- A sheet of the iron core that carries a servo rotor's magnets and passes their flux.
- Shaft: 20.04 mm seat with one keyway, 4 mm wide, floor 8.7 mm from the axis. The core slides on and is bonded.
- Magnets: eight poles in two rows, each row 41 mm long. Each magnet is an arc 33 degrees wide and 3 mm thick, with an inner radius of 18.75 mm, glued on.
- The second row must stand 7.5 degrees round from the first, to cancel cogging.
- The magnets need even spacing while the glue sets.
- 11.5 Nm peak, 6,000 rpm, up to about 120 °C.
- Sheets for 5,000 cores a year, each of two rows.

The magnets turn with this iron, so its flux hardly changes and 0.5 mm M400-50A is fine enough. A row takes 82 sheets. At 820,000 a year they come from a progressive die, and one die should serve both rows.

The key does that. It stands 3.75 degrees off the middle of a pole, so a row that is turned over sits 7.5 degrees from the other on the same straight keyway. The key is 3.9 mm wide and stops 0.15 mm above the keyway's floor. The bore is 20.1 mm, which leaves room for the bond.

The outside is 37.4 mm across, 0.05 mm under the magnets for glue. Eight tabs, 3.6 mm wide and 0.8 mm high, stand in the 3.9 mm gaps between magnets and space them. Eight 5 mm holes on a 28 mm circle lie under the middle of each pole, where the iron carries little flux, and save weight and inertia.

CAD program (CadQuery, mm):

```python
"""Rotor lamination."""

import cadquery as cq

SHEET = 0.5
POLES = 8
SKEW = 7.5
YOKE_D = 37.4
TAB_W, TAB_H = 3.6, 0.8  # tabs that space the magnets
YOKE_HOLE_D, YOKE_HOLE_CIRCLE = 5, 28
ROTOR_BORE = 20.1  # the core slides on its seat, keyed and bonded
KEYWAY_W, KEYWAY_FLOOR = 4, 8.7  # from the axis
KEY_W, KEY_TIP = KEYWAY_W - 0.1, KEYWAY_FLOOR + 0.15  # each sheet's key stands half the skew off a pole, so the row that is turned over is skewed
ROOT = 0.5  # tabs and key reach this far into the ring

lamination = cq.Workplane("XY").circle(YOKE_D / 2).circle(ROTOR_BORE / 2).extrude(SHEET)

tab = (
    cq.Workplane("XY")
    .box(TAB_H + 2 * ROOT, TAB_W, SHEET, centered=(False, True, False))
    .translate((YOKE_D / 2 - 2 * ROOT, 0, 0))
    .edges(">X and |Z")
    .fillet(0.3)
)
for i in range(POLES):
    lamination = lamination.union(tab.rotate((0, 0, 0), (0, 0, 1), (i + 0.5) * 360 / POLES))

key = (
    cq.Workplane("XY")
    .box(ROTOR_BORE / 2 + ROOT - KEY_TIP, KEY_W, SHEET, centered=(False, True, False))
    .translate((KEY_TIP, 0, 0))
    .edges("<X and |Z")
    .fillet(0.3)
)
lamination = lamination.union(key.rotate((0, 0, 0), (0, 0, 1), SKEW / 2))

# under the middle of each pole, where the iron carries little flux
holes = (
    cq.Workplane("XY")
    .polarArray(YOKE_HOLE_CIRCLE / 2, 0, 360, POLES)
    .circle(YOKE_HOLE_D / 2)
    .extrude(SHEET)
)

result = lamination.cut(holes)
```
